One person opens and shuts the acrylic hood of a laboratory shaker many times a day, often with a flask in the other hand. The hood needs a grip across its front that either hand can take anywhere along it.

- Two round posts, 9.5 mm across, carry the grip. They stand 240 mm apart, and their flat ends are 24 mm off the hood's front.
- An M4 screw comes out of each post and reaches 4.6 mm past its end.
- Fingers need at least 20 mm between the grip and the hood.
- Force at the hand: up to 25 N, anywhere along the grip.
- The hood's front is 564 mm wide.
- Gloved hands; wiped with detergent or 70% ethanol.
- The grip must not turn on its posts, and no screws should show from the front.
- We build 1,500 shakers a year, with one grip each.

A plain round bar can be held anywhere and wiped in one stroke. I take 12 mm bright stainless bar, 310 mm long, so it runs 35 mm past each post. The ends are faced and chamfered 0.8 mm for the hand, and the bar is polished.

Strength leaves much in hand. With 25 N in the middle of the 240 mm span the moment is 25 x 240 / 4 = 1,500 N mm, which gives 9 MPa in a 12 mm bar.

A round post would touch a round bar only along a line and could rock. Each seat is therefore spot-faced 10 mm wide and 2 mm deep, which gives the post's end a flat and stops the bar from turning. It also sets the bar's near side 22 mm from the hood, enough for fingers.

The M4 threads are 6.5 mm deep for 4.6 mm of screw. The drilled holes end 2.2 mm short of the front, so nothing shows there.

CAD program (build123d, mm):

```python
"""Handle bar."""

from build123d import *

CUT = Mode.SUBTRACT
HANDLE_D = 12
HANDLE_L = 310
HANDLE_X = 120
HANDLE_SEAT = 4


def ring(diameter, count, start=0):
    return [Rot(0, 0, start + 360 * k / count) * Pos(diameter / 2, 0) for k in range(count)]


def rod(d, z0, z1, mode=Mode.ADD):
    with Locations((0, 0, (z0 + z1) / 2)):
        Cylinder(d / 2, abs(z1 - z0), mode=mode)


with BuildPart() as bar:
    Cylinder(HANDLE_D / 2, HANDLE_L, rotation=(0, 90, 0))
    chamfer(bar.edges().filter_by(GeomType.CIRCLE), 0.8)
    with Locations(*ring(2 * HANDLE_X, 2)):
        rod(10, HANDLE_SEAT, HANDLE_D, CUT)  # spot face for the post
        rod(4, HANDLE_SEAT - 6.5, HANDLE_SEAT, CUT)
        rod(3.3, HANDLE_SEAT - 7.8, HANDLE_SEAT, CUT)

result = bar.part
```
